- Lower half of a mains bench heater's housing; 5,000 a year. Datum: housing centre on the bench, x right, y rear, z up, mm.
- Upper half: outline 174 x 280, seam an arc of R880 with crest at y 90, z 55.5. Its rebate for a tongue stops for 24 mm at the middle of the rear, where it is gated. Screws from below at (±45, -121, 45) and (±70, 85, 69.5).
- Heated tray: four ears at (±65, -38.5) and (±65, 73.5), seats at z 19.2, 27 N in all. It needs cooling air.
- Power board 126 x 33: holes (±58.5, -108) and (±58.5, -84), underside z 17. Keep warm air off it; its cover lies at z 40.6.
- C14 inlet: opening 27.5 x 32, screws 40 apart, centre x 26, z 31, flange on y 147.
- Rocker switch: opening 19.2 x 13, right wall, y 112.5, z 31.5.
- Feet: 16 across, 8 high, at (±63, ±116.5).
- Mains leads run along the right side, low-voltage leads along the left.
- Carried by its sides, 32 N with full tubes. IP21.

Mains parts are screwed straight to this shell, so it has to be flame-retardant and insulating: PC-ABS V0, injection moulded with even 2.5 mm walls.

The sides are cut back below the seam to a narrower keel, which leaves about 12 mm for the fingers. Bosses for tray and board rise from the floor along the pull. The four posts to the upper half are hollow from below, so short screws reach their tops and the walls stay thin.

A partition at y -74, 2 mm thick at its foot, rises to the cover at z 40.6 and keeps the tray's warm air from the board. Air enters by 2 mm floor slots and leaves by slots in the rear wall, too narrow for a finger. Notched forks on the right wall hold the mains leads; notches in the partition pass both bundles.

A hood over the switch and an eave over the inlet turn drips away. Switch, inlet and rear slots need slides. A tongue 2.2 mm high locates the upper half.

The part in CadQuery (millimetres):

```python
"""Lower shell."""

import math
import cadquery as cq

WIDTH = 174
LENGTH = 280
BOTTOM = 7
WALL = 2.5
CORNER_R = 12
SEAM_Y = 90
SEAM_TOP = 55.5
SEAM_R = 880
LAP_IN = 1.3
LAP_H = 2.2
LAP_BREAK = 24
BAND_LEAN = (1.5, 1.5, 1.5)
LOWER_LEAN = (-5, -5, -3)
BAY_Y = 17.5
KEEL_W, KEEL_FRONT, KEEL_R = 147, -127, 11  # the narrow part of the lower shell, between the scoops
SCOOP_BAND, SCOOP_END, SCOOP_FLARE, SCOOP_RAKE, SCOOP_R, SCOOP_BLEND = 2, 58, 50, 21, 9, 6
SWITCH_Y = 112.5
SWITCH_Z = 31.5
HOOD_W = 28
HOOD_H = 19
HOOD_OUT = 94
INLET_X, INLET_Y, INLET_Z, INLET_PITCH, INLET_CUT = 26, 147, 31, 40, (27.5, 32)  # IEC 60320 C14
FEET, FOOT_D, FOOT_H = [(x, y) for x in (-63, 63) for y in (-116.5, 116.5)], 16, 8
POSTS = [(s * x, y, z) for x, y, z in ((45, -121, 45), (70, 85, 69.5)) for s in (-1, 1)]  # where the shells are screwed together
PILOT = 2.4
CLEAR = 3.3
BOSS_D = 6.2
FLOOR = BOTTOM + WALL
BOARD_T = 1.6
BLOCK_Z = 27
TRAY_FLOOR = 3.5
TRAY_Z = BLOCK_Z - TRAY_FLOOR
HEATER_T = 1.5
SPONGE_T = 4
SPONGE_SQUEEZE = 1.2
STANDOFF_H = HEATER_T + SPONGE_T - SPONGE_SQUEEZE
CLAMP_Z = TRAY_Z - STANDOFF_H
CLAMP_ROW = (-56, 0, 56)
MOUNT_X = 65
MOUNT_Z = CLAMP_Z
MOUNTS = [(x, y) for x in (-MOUNT_X, MOUNT_X) for y in CLAMP_ROW[::2]]
POWER_Y = -96
POWER_Z = 17
POWER_SCREWS = [(x, y) for x in (-58.5, 58.5) for y in (-12, 12)]
SPACER_H = 22
COVER_Z = POWER_Z + BOARD_T + SPACER_H
PARTITION_Y, PARTITION_T = -74, 2
BUNDLE_X, BUNDLE_Z, FORKS = 67, 31, (31.5, -22.5)  # forks on the right wall hold the four mains leads; the low-voltage leads keep to the left
VENT_W, VENT_PITCH = 2, 6  # in the floor and the rear wall
UP, DOWN = (0, 0, 1), (0, 0, -1)


def tan(degrees):
    return math.tan(math.radians(degrees))


def sec(degrees):
    return 1 / math.cos(math.radians(degrees))


def seam_z(y):
    return SEAM_TOP - SEAM_R + math.sqrt(SEAM_R**2 - (y - SEAM_Y) ** 2)


def rounded(width, height, radius):
    return cq.Sketch().rect(width, height).vertices().fillet(radius)


def cone(start_r, end_r, height, start, direction=UP):
    return cq.Solid.makeCone(start_r, end_r, height, cq.Vector(start), cq.Vector(direction))


def under_seam(lift):
    return (
        cq.Workplane("YZ", origin=(0, SEAM_Y, SEAM_TOP - SEAM_R))
        .circle(SEAM_R + lift)
        .extrude(WIDTH, both=True)
    )


def walls(inset, leans, lift=0):
    """Four walls that lean inward from the housing's outline, lift above the seam."""
    side, front, rear = leans
    half = [(WIDTH / 2 - inset * sec(side) - h * tan(side), SEAM_TOP - 2 * SEAM_R - lift - h) for h in (-55, 40)]
    sides = (
        cq.Workplane("XZ", origin=(0, SEAM_Y, 0))
        .polyline(half + [(-x, z) for x, z in half[::-1]])
        .close()
        .revolve(360, (0, SEAM_TOP - SEAM_R), (1, SEAM_TOP - SEAM_R))
    )
    ends = [(1, rear, -50), (1, rear, 110), (-1, front, 110), (-1, front, -50)]
    profile = [(s * (LENGTH / 2 - inset * sec(a) - (z - seam_z(s * LENGTH / 2) - lift) * tan(a)), z) for s, a, z in ends]
    return (
        sides.intersect(cq.Workplane("YZ").polyline(profile).close().extrude(WIDTH, both=True))
        .edges()
        .filter(lambda e: e.geomType() not in ("LINE", "CIRCLE"))
        .fillet(CORNER_R - inset)
    )


def lower_body(inset):
    """The outside of the lower shell, or with inset = WALL its room; both run on above the seam."""
    # taken away under both sides and the front
    end = [(x, SCOOP_END + (x - KEEL_W / 2) * tan(SCOOP_FLARE) + inset * sec(SCOOP_FLARE)) for x in (WIDTH / 2 + 10, 0)]
    outline = cq.Workplane().polyline([(0, -150), (WIDTH / 2 + 10, -150), *end]).close().val()
    raked = cq.Solid.extrudeLinear(outline, [], cq.Vector(0, -70 * tan(SCOOP_RAKE), 70))
    scoop = (
        cq.Workplane(obj=raked)
        .intersect(under_seam(inset - SCOOP_BAND))
        .edges("%ELLIPSE")
        .fillet(SCOOP_R + inset)
        .mirror("YZ", union=True)
    )
    keel = (
        cq.Workplane(origin=(0, KEEL_FRONT + 110, BOTTOM + inset))
        .placeSketch(rounded(KEEL_W - 2 * inset, 220 - 2 * inset, KEEL_R - inset))
        .extrude(52, taper=-2)
    )
    above = cq.Workplane(origin=(0, 0, BOTTOM + inset)).box(400, 400, 200, centered=(True, True, False))
    reach = KEEL_W / 2 + 3 - inset
    return (
        walls(inset, LOWER_LEAN)
        .intersect(above)
        .cut(scoop)
        .union(keel)
        # where the keel runs into the scoops
        .edges(cq.selectors.BoxSelector((-reach, KEEL_FRONT - 3, 22), (reach, 90, 60)))
        .fillet(SCOOP_BLEND + inset)
        .faces("<Z")
        .edges()
        .fillet(1 if inset else 1.5)
    )


SWITCH_X = WIDTH / 2 + (seam_z(SWITCH_Y) - SWITCH_Z) * tan(LOWER_LEAN[0])
INLET = cq.Plane((INLET_X, INLET_Y, INLET_Z), (1, 0, 0), (0, -1, 0))  # faces into the housing

tongue = (
    walls(LAP_IN, BAND_LEAN)
    .intersect(under_seam(LAP_H))
    .cut(under_seam(-1))
    .cut(cq.Workplane(origin=(0, LENGTH / 2, SEAM_TOP)).box(LAP_BREAK + 1, 10, 20))
)

# keeps the bay's warm air from the power board
partition = (
    cq.Workplane(origin=(0, PARTITION_Y, BOTTOM))
    .rect(WIDTH + 10, PARTITION_T)
    .extrude(COVER_Z - BOTTOM, taper=0.6)
)
room = lower_body(WALL).cut(partition)

# keeps drips off the switch; open below
hood = (
    cq.Workplane("YZ", origin=(80, SWITCH_Y, SWITCH_Z + 1))
    .placeSketch(rounded(HOOD_W + 0.4, HOOD_H + 0.4, 1.5))
    .extrude(HOOD_OUT - 80, taper=0.8)
    .cut(
        cq.Workplane("YZ", origin=(80, SWITCH_Y, SWITCH_Z - 1.2))
        .placeSketch(rounded(HOOD_W - 4.6, HOOD_H, 0.6))
        .extrude(HOOD_OUT - 80, taper=-0.8)
    )
    .cut(
        cq.Workplane(cq.Plane((HOOD_OUT, 0, SWITCH_Z + HOOD_H / 2), (0, 1, 0), (1, 0, -tan(21))))
        .rect(400, 400)
        .extrude(50)
    )
)

shell = lower_body(0).intersect(under_seam(0)).union(tongue).union(hood)

# the inlet's seat and its screw bosses
inlet_screws = [(INLET_X + s * INLET_PITCH / 2, INLET_Y, INLET_Z) for s in (-1, 1)]
spread = 12 * tan(1)
seat = (
    cq.Workplane(INLET)
    .placeSketch(rounded(INLET_CUT[0] + 4.2, INLET_CUT[1] + 4.2, 3))
    .extrude(12, taper=-1)
)
for w, h, y in ((INLET_PITCH, 1.6, 0), (INLET_CUT[0] + 4.2, 3.6, INLET_CUT[1] / 2 + 1.9)):
    seat = seat.union(
        cq.Workplane(INLET)
        .center(0, y)
        .rect(w, h)
        .workplane(offset=12)
        .rect(w + 2 * spread, h + 2 * spread)
        .loft(ruled=True)
    )
for point in inlet_screws:
    seat = seat.union(cone(BOSS_D / 2, BOSS_D / 2 + spread, 12, point, (0, -1, 0)))

# an eave keeps drips off the inlet's flange
eave = (
    cq.Workplane("ZX", origin=(INLET_X, INLET_Y, INLET_Z + INLET_CUT[1] / 2 + 3))
    .rect(1.4, INLET_CUT[0] + 4.2)
    .extrude(3, taper=1)
)
shell = shell.union(seat).union(eave).cut(room)

shell = shell.cut(
    cq.Workplane(INLET)
    .placeSketch(rounded(INLET_CUT[0] + 0.4, INLET_CUT[1] + 0.4, 2))
    .extrude(15, taper=0.6)
)
for point in inlet_screws:
    shell = shell.cut(cone(PILOT / 2, PILOT / 2 - 0.08, 8, point, (0, -1, 0)))

# cut-out of a 21 x 15 rocker switch
shell = shell.cut(cq.Workplane(origin=(SWITCH_X, SWITCH_Y, SWITCH_Z + 0.1)).box(8, 19.4, 13.2))

shell = shell.cut(
    cq.Workplane(origin=(-34, LENGTH / 2, 37)).rarray(VENT_PITCH, 1, 11, 1).box(VENT_W, 12, 24)
)
shell = shell.cut(
    cq.Workplane(origin=(0, BAY_Y - 10, BOTTOM))
    .rarray(124, VENT_PITCH, 2, 12)
    .slot2D(10, VENT_W)
    .extrude(WALL)
)
# air for the power board, and a way out for the sound of the heater's buzzer
shell = shell.cut(
    cq.Workplane(origin=(0, KEEL_FRONT + 8.5, BOTTOM))
    .rarray(VENT_PITCH, 1, 11, 1)
    .slot2D(8, VENT_W, 90)
    .extrude(WALL)
)

for x, y, z in POSTS:
    flare = (z - BOTTOM) * tan(1)
    shell = (
        shell.union(cone(5, 5 + flare, z - FLOOR + 0.5, (x, y, z), DOWN))
        .cut(cq.Workplane(origin=(x, y, z - WALL)).circle(CLEAR / 2).extrude(WALL))
        .cut(cone(3.2 + flare, 3.2, z - WALL - BOTTOM, (x, y, BOTTOM)))
    )

for places, z in (([(x, POWER_Y + y) for x, y in POWER_SCREWS], POWER_Z), ([(x, BAY_Y + y) for x, y in MOUNTS], MOUNT_Z)):
    for x, y in places:
        shell = shell.union(cone(BOSS_D / 2, BOSS_D / 2 - 0.2, z - FLOOR, (x, y, FLOOR))).cut(
            cone(PILOT / 2, PILOT / 2 - 0.08, z - FLOOR + 0.6, (x, y, z), DOWN)
        )

shell = shell.union(
    cq.Workplane(origin=(BUNDLE_X + 0.5, 0, FLOOR))
    .pushPoints([(0, y) for y in FORKS])
    .rect(10, 1.6)
    .extrude(BUNDLE_Z + 5 - FLOOR, taper=0.55)
)
notch = (
    cq.Workplane("XZ")
    .polyline([(-1.85, 0), (1.85, 0), (2.1, 12), (-2.1, 12)])
    .close()
    .extrude(1.5, both=True)
)
for x, y in [(BUNDLE_X, y) for y in (*FORKS, PARTITION_Y)] + [(-BUNDLE_X, PARTITION_Y)]:
    shell = shell.cut(notch.translate((x, y, BUNDLE_Z - 2)))

shell = shell.cut(
    cq.Workplane(origin=(0, 0, BOTTOM)).pushPoints(FEET).circle(FOOT_D / 2 + 0.2).extrude(FOOT_H - BOTTOM)
)

result = shell
```
